A beach robot's pick-up head rests on the sand on two of these, one outside each of its side plates. They set how deep its lip cuts.

- Side plate: 4 mm thick and upright, with two M5 bolts in a level line, 60 apart.
- The running surface has to lie 19 below the bolts.
- 60 mm lie between the side plate and the frame's leg. Bolt heads on the leg take up 12 of them, and the skid passes these when the head is lifted.
- Load at work: up to 110 N each, half the head's weight.
- Slides at 0.6 m/s forward and in reverse, without digging in.
- Wet salt and constant scouring by sand, so paint won't last.
- Ten a year; no press tools.

Constant scouring rules out anything that relies on a coating, so I take 316 stainless, 2 mm thick. One laser-cut blank gives an upright web that is bolted to the plate, with the running surfaces folded out of its lower edge.

The sole is 150 x 44 mm. Under 110 N it presses with about 17 kPa; how far it sinks into loose sand is to be tested. Its 44 mm leave 16 to the leg and 4 to the bolt heads.

At both ends a 50 mm tip rises at 30 degrees, which lifts it by 25 mm. The skid therefore climbs over ripples in either direction. Sole and tips are three separate flaps, about 1 mm apart at the web and 3 mm at the running surface, because one continuous flange can't be folded round a corner.

The two 5.5 holes are 19 above the sole. The finished piece is tumbled, which takes the burrs off.

The part in CadQuery (millimetres):

```python
"""Skid. Its web lies on the head's side plate; the sole and two upturned tips are folded out of it.

y points up and z away from the plate; the origin is on the running surface, midway between the bolts.
"""

import math
import cadquery as cq


def polar(centre, radius, degrees):
    return centre[0] + radius * math.cos(math.radians(degrees)), centre[1] + radius * math.sin(math.radians(degrees))


def screws_across(centre, apart):
    return [(centre[0] + side * apart / 2, centre[1]) for side in (-1, 1)]


SIDES = (-1, 1)
CLEAR = {3: 3.4, 4: 4.5, 5: 5.5, 6: 6.6, 8: 9, 10: 10.5, 12: 12.5}  # clearance holes
LEAD_IN = 0.5
BRUSH = (450, 129)
BRUSH_R = 125
RAMP_ANGLE = 30
RAMP_T = 3
RAMP_BOLTS = [(70, 18), (160, 18)]
RAMP_LIP = polar(polar(BRUSH, BRUSH_R + 3 + RAMP_T, 270 - RAMP_ANGLE), 26, -RAMP_ANGLE)
SKID_Z, SKID_SOLE, SKID_TIP, SKID_RISE, SKID_W, SKID_T, SKID_BOLTS = 34, 150, 50, 30, 44, 2, 60


def on_ramp(along, above):
    return polar(polar(RAMP_LIP, along, 180 - RAMP_ANGLE), above, 90 - RAMP_ANGLE)


RAMP_SCREWS = [on_ramp(*bolt) for bolt in RAMP_BOLTS]
SKID_BOLT_UP = RAMP_SCREWS[0][1] - SKID_Z

bend = 2 * SKID_T
heels = [(end * SKID_SOLE / 2, bend) for end in SIDES]
tips = [polar(heel, SKID_TIP, 90 - end * (90 - SKID_RISE)) for end, heel in zip(SIDES, heels)]
edge = [tips[0], *heels, tips[1]]
skid = (
    cq.Workplane("XY")
    .polyline([*edge, polar(tips[1], bend, 90 + SKID_RISE), polar(tips[0], bend, 90 - SKID_RISE)])
    .close()
    .extrude(SKID_T)
)
for start, end in zip(map(cq.Vector, edge), map(cq.Vector, edge[1:])):
    way = (end - start).normalized()
    flange = (
        cq.Workplane(cq.Plane(origin=(start + end) * 0.5, xDir=way.cross(cq.Vector(0, 0, 1)), normal=way * -1))
        .moveTo(-1, 0)
        .lineTo(0, 0)
        .tangentArcPoint((bend, bend), relative=False)
        .lineTo(bend, SKID_W)
        .lineTo(bend - SKID_T, SKID_W)
        .lineTo(bend - SKID_T, bend)
        .tangentArcPoint((0, SKID_T), relative=False)
        .lineTo(-1, SKID_T)
        .close()
        .extrude((end - start).Length / 2 - LEAD_IN, both=True)
    )
    skid = skid.union(flange)

bolt_holes = (
    cq.Workplane("XY")
    .pushPoints(screws_across((0, SKID_BOLT_UP), SKID_BOLTS))
    .circle(CLEAR[5] / 2)
    .extrude(SKID_W, both=True)
)

result = skid.cut(bolt_holes)
```
